This die melts the bore of a size 50 polypropylene fitting. It bolts to the flat face of a heater plate at 260 °C; datum is that face, on the die's axis. Hot, its working part must measure 49.46 mm at half its 20 mm length, and the fitting must come to a definite stop. Molten plastic must not stick.

An M6 socket screw, with a 10 mm head on a spring washer 11.8 across and 1.6 thick, passes through to a thread behind the plate. Its head must bear 8 mm above the datum. It is tightened to 2.5 N m, about 2.1 kN. The fitting is pushed on with 150 N.

Another die stands 49 mm away, with a collar 36 mm across and 5.5 mm high. Some fittings are wide enough to reach over that collar. Warm-up time counts, so keep it light. 50,000 a year.

Aluminium carries heat quickly and turns well, so the die is turned from 6061-T6 and given a baked PTFE coat for release.

It is measured cold and bare, so I work back: growth over 240 K is 0.56 %, and the coat adds 0.025 mm a side. That gives 49.13 mm at half length. With 0.15 mm of taper a side, for release, the root is 49.28 mm and the tip 48.98 mm. A 1.8 mm nose radius leads the fitting on.

The collar, 54 mm across, stops the fitting. It is 5.5 mm high like its neighbour's, so that a wide fitting reaches its stop without striking the other collar.

The inside is hollow, with a wall of about 2.4 mm, which saves about 73 g to be heated. The floor is 8 mm thick, with a seat 1.6 mm deep for the washer, so the head bears at the height asked. Under the washer the pressure is about 2,100 / 75 = 28 MPa, low enough for metal softened by the coat's baking.

The model, in OpenSCAD:

```openscad
// Spigot 50.

$fn = 96;

EDGE_BREAK = 0.3;  // on machined edges that a hand meets
DIE_HOLE = 6.6;
SPIGOT = 49.46;
DEPTH = 20;
OUTSIDE = 54;
DIE_TAPER = 0.15;  // a side, over the weld depth
GROWTH = 23.5e-6 * (260 - 20);  // the dies are turned cold and bare
COAT = 0.025;
COLLAR_T = 5.5;  // alike, so that a wide fitting clears its neighbour's collar
SEAT_D = 12.5;  // for the wide spring washer under the screw's head
SEAT_DEPTH = 1.6;
SPIGOT_WALL = 2.5;
SPIGOT_FLOOR = 8;
DIE_NOSE_R = 1.8;
DIE_R = 1;
DIE_EDGE = 0.5;

function unit(v) = v / norm(v);

// Points of the arc of radius r that rounds corner p between its neighbours
function rounded_corner(before, p, after, r) =
    let (
        a = unit(before - p),
        b = unit(after - p),
        half = acos(a * b) / 2,
        centre = p + unit(a + b) * r / sin(half),
        first = p + a * r / tan(half) - centre,
        start = atan2(first.y, first.x),
        sweep = sign(a.y * b.x - a.x * b.y) * (180 - 2 * half),
        steps = ceil($fn * abs(sweep) / 360)
    )
    [for (i = [0 : steps]) centre + r * [cos(start + sweep * i / steps), sin(start + sweep * i / steps)]];

// Face from corners [x, y, radius]
module rounded_outline(corners) {
    n = len(corners);
    xy = [for (c = corners) [c.x, c.y]];
    polygon([
        for (i = [0 : n - 1])
            each corners[i].z > 0
                ? rounded_corner(xy[(i + n - 1) % n], xy[i], xy[(i + 1) % n], corners[i].z)
                : [xy[i]]
    ]);
}

function cold_radius(hot, coat) =
    round((hot / 2 / (1 + GROWTH) + coat + DIE_TAPER / 2) * 100) / 100;

r = cold_radius(SPIGOT, -COAT);
rim = OUTSIDE / 2;
top = COLLAR_T + DEPTH;
seat = SPIGOT_FLOOR - SEAT_DEPTH;

// Corners [radius, z, fillet], from the base round the outside to the floor
section = [
    [DIE_HOLE / 2, 0, 0],
    [rim - DIE_EDGE, 0, 0],
    [rim, DIE_EDGE, 0],
    [rim, COLLAR_T, DIE_R],
    [r, COLLAR_T, DIE_EDGE],
    [r - DIE_TAPER, top, DIE_NOSE_R],
    [r - SPIGOT_WALL, top, EDGE_BREAK],
    [r - SPIGOT_WALL, SPIGOT_FLOOR, DIE_NOSE_R],
    [SEAT_D / 2, SPIGOT_FLOOR, 0],
    [SEAT_D / 2, seat, 0],
    [DIE_HOLE / 2, seat, 0]
];

rotate_extrude($fn = 192)
    rounded_outline(section, $fn = 96);
```
